Left side of a switchgear panel frame, 1848 high and 843 deep. One part must suit three different panels; its mirror image stands on the right. Datum: outer face, front, foot; x inward, y rearward, z up, mm.

- Ø4.9 holes in neighbours, for 4.8 blind rivets: floor y150/695, z22; deck y150/770, z1432; partition y42, z1285/1805; rails and brackets y110/730, z490/554/594/706/764/876/934/1046; lintel x24, z1184; rear wall x24, z70/640/1210/1780.
- Ø7 holes, for 6.3 tapping screws: plinth x17, z15/45; control box x12, z1285/1805; roof x24, y200/645; end cover y60/785, z160/900 and y140/705, z1815.
- M8 to next panel: y100/745, z300/1812. M12 floor anchors: x27.5, y93/748.
- Cover hooks, with necks 3 thick and 14 high, and noses that hang 15 below the necks behind the sheet, rest at x21.5, z160/620/1080 and lift 21.
- Live bars pass at y190–230/400–440/610–650, z1652–1658, with 125 air; earth bar y823–828, z85–115.
- Above z1242 a unit enters from the front; it passes the mirror image at x22.
- Carries half of 330 kg, lifted through partition and rear wall.
- Wires are tied to this wall or its mirror image: upright at y30, z150/450/820/900/1130; level at z735, y185/395/605.
- Indoors; 1800 a year.

One wall has to fit three panels, so every panel's holes are cut in the same blank. That gives 1800 like parts a year instead of three kinds. It is laser cut and bent from 2 mm galvanised sheet, which needs no coating afterwards.

All four edges fold 42 mm inward. The lower fold takes the 13 mm wide anchor slots at x 27.5 and still has 8 mm outside them. Above z 1242 the front fold is cut back to 20 mm, which on the mirror image clears the entering unit by 2 mm.

The busbar window is 714 × 265 mm and leaves at least 127 mm of air to the bars. The hook slots are 35 mm high, for a 14 mm neck and 21 mm of lift, and 5 mm wide, with 1 mm on each side of the hook.

Half of 330 kg is 1620 N. If the two partition rivets take half of that, each hole bears 405/(4.8 × 2) = 42 MPa.

CAD program (CadQuery, mm):

```python
"""Left wall. The origin is on the outer face at the front foot; the holes serve every kind of panel"""

import cadquery as cq

WIDE, NARROW, DEPTH, HEIGHT = 750, 500, 845, 1850
T = 2  # sheet; every bend has an inside radius of one thickness
SEAM = 5  # between neighbouring frames, room for the rivet heads
POST, POST_UPPER = 42, 20  # flanges of a side wall, below and beside the control box
FLOOR_Z = 40
LINTEL_Z = 1170
BOX_Z = 1240
PARTITION_Y = 60  # rear face of the wall between mechanism and busbars
REAR_Y = DEPTH - T
ROOF_Z = HEIGHT - T
RIVET_HOLE = 4.9
SCREW_PILOT = 5
ANCHOR_Y = (93, 748)
ANCHOR_IN = 30
ANCHOR_SLOT = (18, 13)
BUS_WINDOW = ((63, 777), (1525, 1790))
RAIL_Z = (650, 820, 990)
RAIL_Y = (110, 730)
RAIL_W = 90
RAIL_BRIM = 22
EARTH_BAR = (30, 5)
EARTH_Y = 823
EARTH_Z = 100
COVER_LIFT = 21  # the hooks are free for the last 6 mm
HOOK_IN = 24
HOOK_Z = (160, 620, 1080)
HOOK_SLOT = 5
HOOK_NECK = 14
SWITCH_Z = 1440
SPLIT = 30
FLANGE_T = 20
DECK_Z = SWITCH_Z + SPLIT - FLANGE_T
EARTHING_Z, EARTHING_RIVETS = 540, (-50, 14)  # shaft, rivets above the shaft
VCB_Y = (255, 465, 675)
TIE_SLOT, TIE_BRIDGE = 6, 5  # a tie passes two slots, round the bridge between them
GROMMET_Y = 30
CLIMB_Z = {WIDE: (150, 450, 820, 1130), NARROW: (900, 1130)}  # ties on the side wall of the cable room
CT_WAY_Z = 735
CT_TIE_Y = [y - 70 for y in VCB_Y]


def oblong(y, z, radius):
    """A cutter through the side sheet, with rounded corners."""
    return (
        cq.Workplane("YZ")
        .center(sum(y) / 2, sum(z) / 2)
        .rect(y[1] - y[0], z[1] - z[0])
        .extrude(T)
        .edges("|X")
        .fillet(radius)
    )


def channel(workplane, width, length):
    """A sheet with a flange folded up along either side; the width is an outside size."""
    return (
        workplane.moveTo(POST, 0)
        .lineTo(2 * T, 0)
        .tangentArcPoint((0, 2 * T), relative=False)
        .lineTo(0, width - 2 * T)
        .tangentArcPoint((2 * T, width), relative=False)
        .lineTo(POST, width)
        .lineTo(POST, width - T)
        .lineTo(2 * T, width - T)
        .tangentArcPoint((T, width - 2 * T), relative=False)
        .lineTo(T, 2 * T)
        .tangentArcPoint((2 * T, T), relative=False)
        .lineTo(POST, T)
        .close()
        .extrude(length)
    )


FLOOR_RIVETS = [(y, FLOOR_Z - 18) for y in (150, 695)]
DECK_RIVETS = [(y, DECK_Z - 18) for y in (150, 770)]
BOX_SCREW_Z = (1285, 1805)
PARTITION_RIVETS = [(PARTITION_Y - 18, z) for z in BOX_SCREW_Z]
COUPLINGS = [(y, z) for y in (100, DEPTH - 100) for z in (300, 1812)]
END_SCREWS = [(y, z) for y in (60, DEPTH - 60) for z in (160, 900)] + [(y, 1815) for y in (140, DEPTH - 140)]
EARTHING_SPOTS = [(y, EARTHING_Z + z) for y in RAIL_Y for z in EARTHING_RIVETS]
RAIL_RIVETS = [(y, z + side * (RAIL_W + RAIL_BRIM) / 2) for z in RAIL_Z for y in RAIL_Y for side in (-1, 1)]
PLINTH_SCREWS = [(17, z) for z in (15, 45)]
LINTEL_RIVETS = [(24, LINTEL_Z + 14)]
BOX_SCREWS = [(12, z) for z in BOX_SCREW_Z]
REAR_RIVETS = [(24, z) for z in (70, 640, 1210, 1780)]
ROOF_SCREWS = [(24, y) for y in (200, DEPTH - 200)]

# the sheet with its four flanges, open at the corners
wall = channel(cq.Workplane("XY", origin=(0, 0, 2 * T)), REAR_Y, ROOF_Z - 4 * T).union(
    channel(cq.Workplane("XZ", origin=(0, 2 * T, 0)), ROOF_Z, -(REAR_Y - 4 * T))
)

# way in for the switch
wall = wall.cut(
    cq.Workplane("XY", origin=(POST_UPPER, 0, BOX_Z + T)).box(
        POST - POST_UPPER, T, ROOF_Z - BOX_Z - T, centered=False
    )
)

# busbar window and earth bar
wall = wall.cut(oblong(*BUS_WINDOW, 40)).cut(
    oblong((EARTH_Y - 1.5, EARTH_Y + EARTH_BAR[1] + 1.5), (EARTH_Z - 17, EARTH_Z + 17), 1)
)

# cover hooks
hook, hook_height = HOOK_IN - SEAM / 2, HOOK_NECK + COVER_LIFT
wall = wall.cut(
    cq.Workplane("XZ")
    .pushPoints([(hook, z + hook_height / 2) for z in HOOK_Z])
    .rect(HOOK_SLOT, hook_height)
    .extrude(-T)
)

# floor anchors
wall = wall.cut(
    cq.Workplane("XY")
    .pushPoints([(ANCHOR_IN - SEAM / 2, y) for y in ANCHOR_Y])
    .slot2D(*ANCHOR_SLOT, 90)
    .extrude(T)
)

# holes in the side
rivets = FLOOR_RIVETS + DECK_RIVETS + PARTITION_RIVETS + EARTHING_SPOTS + RAIL_RIVETS
for spots, d in ((rivets, RIVET_HOLE), (END_SCREWS, SCREW_PILOT), (COUPLINGS, 9)):
    wall = wall.cut(cq.Workplane("YZ").pushPoints(spots).circle(d / 2).extrude(T))

# holes in the front flange
for spots, d in ((LINTEL_RIVETS, RIVET_HOLE), (PLINTH_SCREWS + BOX_SCREWS, SCREW_PILOT)):
    wall = wall.cut(cq.Workplane("XZ").pushPoints(spots).circle(d / 2).extrude(-T))

# holes in the rear and top flanges
wall = wall.cut(
    cq.Workplane("XZ", origin=(0, REAR_Y, 0)).pushPoints(REAR_RIVETS).circle(RIVET_HOLE / 2).extrude(T)
)
wall = wall.cut(
    cq.Workplane("XY", origin=(0, 0, ROOF_Z)).pushPoints(ROOF_SCREWS).circle(SCREW_PILOT / 2).extrude(-T)
)

# cable ties: upright slots beside the climbing wires, level ones along the way to the transformers
tie = (TIE_BRIDGE + T) / 2
climb = sorted({*CLIMB_Z[WIDE], *CLIMB_Z[NARROW]})
wall = wall.cut(
    cq.Workplane("YZ")
    .pushPoints([(GROMMET_Y + side * tie, z) for z in climb for side in (-1, 1)])
    .rect(T, TIE_SLOT)
    .extrude(T)
)
wall = wall.cut(
    cq.Workplane("YZ")
    .pushPoints([(y, CT_WAY_Z + side * tie) for y in CT_TIE_Y for side in (-1, 1)])
    .rect(TIE_SLOT, T)
    .extrude(T)
)

result = wall
```
